The trip travel of our 2.5 to 4 A motor relay comes from one heated strip per pole. At 4 A the strip runs 150 K above the cabinet air, and must then have moved the upper of two slides by 3.8 mm.

Interfaces, measured from the root line where the strip leaves its steel support:
- Support: a flat face for joining, from the root line to 5 mm below it.
- Slides: they touch the strip 30 and 35 mm above the root. The upper one pushes back with up to 1.5 N.
- Heater: a wire is welded on about 26 mm above the root; the motor current of 4 A also runs through the strip up to there.
- Room: 41 mm above the root, and 6.7 mm free on the side toward which it bends, which is the support's side.

Cabinet air is -20 to 55 °C. Each relay has three poles; plan for 600,000 strips a year.

Travel grows with length squared and falls with thickness. For a strip with a bending constant of 20.8e-6 per K, 1 mm thick, the upper slide at 35 mm moves 20.8e-6 x 35² x 150 / 1 = 3.8 mm, as long as nothing pushes back.

A 0.5 mm strip would move twice as far but keep only an eighth of the stiffness, and the slide's push would bend it back. At 1 mm thick and 6 mm wide, 1.5 N at 35 mm gives 1.5 x 35 / (6 x 1² / 6) = 52.5 MPa at the root.

That push also bends a 1 mm strip back. With a modulus of about 135,000 MPa and a section of 6 x 1³ / 12 = 0.5 mm⁴, it takes 1.5 x 35³ / (3 x 135,000 x 0.5) = 0.3 mm. So against the full 1.5 N it would move the slide only 3.5 mm, 0.3 mm short. The strip is therefore 0.9 mm thick: it moves 3.822 / 0.9 = 4.25 mm free and loses 0.32 / 0.9³ = 0.44 mm, which leaves 3.8 mm, at 52.5 / 0.9² = 65 MPa.

The strip is 41 mm long: 5 mm below the root for the weld, and 36 mm above, so that the upper slide still bears 1 mm below the end. The layer that expands more faces away from the support, which makes the strip bend to the free side.

It is blanked from roll-bonded strip and tumbled. It stays flat, with 0.6 mm corner radii.

CAD program (OpenSCAD, mm):

```openscad
// Bimetal.

$fn = 96;

STRIP_T = 0.9;  // moves the slide 3.8 mm against its full push
SUPPORT_X = 0.5;  // the strip's face on the support
STRIP_W = 6;
ROOT_LAP = 5;
STRIP_TOP = 36;
CORNER_R = 0.6;

module bimetal_outline() {
    offset(r = CORNER_R)
        offset(delta = -CORNER_R)
            translate([-STRIP_W / 2, -ROOT_LAP])
                square([STRIP_W, STRIP_TOP + ROOT_LAP]);
}

module strip() {
    translate([SUPPORT_X - STRIP_T, 0, 0])
        rotate([90, 0, 90])
            linear_extrude(height = STRIP_T)
                bimetal_outline();
}

strip();
```
